Beside a robot's doors, two steel arms 1.5 mm thick run up and down through one tall window, and a fixed upright is wanted between them to keep fingers and dirt out. With y measured out from the robot's middle, x ahead of its axle and z up from the floor, the arms fill y = 181 to 182.5 and 192.5 to 194, and behind x = 170 screw heads on the inner arm reach out to y = 187.7; the window's back is at x = 175 and the upright has the height from z = 244 to 903. Four M3 pillars end at y = 189, at x = 149 and z = 254, 270, 877 and 893, two others 6.4 mm across pass through at x = 160, z = 270 and 877, and a finger may push sideways with 10 N; 6,000 a year.

The section is the same all the way up, so this is an extrusion: 6063, sawn to 652 mm, drilled in a jig and anodised black so that it disappears in the gap.

It is an L. A 2 mm web lies on the pillars, from y = 189 to 191, 1.3 mm clear of the screw heads. At the front, a lip 7 mm wide and 3 mm thick fills y = 184 to 191, which leaves each arm 1.5 mm. It ends 0.2 mm behind the window.

The lip also makes it stiff. The upright is held only near its ends, with 607 mm free between. The web alone would give about 8 mm under a 10 N push and touch an arm; with the lip it gives about 1 mm.

Four 3.4 mm holes take the M3 screws, and two 7.5 mm holes let the other pillars through.

The model, in FreeCAD:

```python
"""Mullion. x and y are the brief's; z = 0 is its middle, 573.5 above the floor."""

import FreeCAD as App
import Part
from FreeCAD import Vector

Z_DECK = 242
Z_CAP = 905
FACE_X = 175  # back of the window
FRAME_Y = 165
FRAME_T = 3
FRAME_OUT = FRAME_Y + FRAME_T
JAMB_Z = (Z_DECK + 2, Z_CAP - 2)
JAMB_SCREWS = [(x, z + way * inset) for z, way in zip(JAMB_Z, (1, -1)) for x, inset in ((138, 10), (160, 26))]
MULLION_X, MULLION_FACE, MULLION_WEB, MULLION_STANDOFF, MULLION_L, MULLION_PASS = 144, (3, 7), 2, 21, 652, 7.5
MULLION_Y, MULLION_SCREWS = FRAME_OUT + MULLION_STANDOFF, [(MULLION_X + 5, z) for _, z in JAMB_SCREWS]
CLEAR = {3: 3.4, 4: 4.5, 5: 5.5, 6: 6.6}  # clearance holes, ISO 273


def holes(d, points):
    return [Part.makeCylinder(d / 2, outer + 1, Vector(x, 0, z), Vector(0, 1, 0)) for x, z in points]


tip, outer, middle = FACE_X - 0.2, MULLION_Y + MULLION_WEB, sum(JAMB_Z) / 2
profile = [
    (MULLION_X, MULLION_Y),
    (tip - MULLION_FACE[0], MULLION_Y),
    (tip - MULLION_FACE[0], outer - MULLION_FACE[1]),
    (tip, outer - MULLION_FACE[1]),
    (tip, outer),
    (MULLION_X, outer),
]
points = [Vector(x, y, -MULLION_L / 2) for x, y in profile]
part = Part.Face(Part.makePolygon(points + points[:1])).extrude(Vector(0, 0, MULLION_L))

cutters = holes(CLEAR[3], [(x, z - middle) for x, z in MULLION_SCREWS])
cutters += holes(MULLION_PASS, [(x, z - middle) for x, z in JAMB_SCREWS if x > MULLION_X])  # the two other pillars pass here

result = part.cut(cutters)
Part.show(result)
```
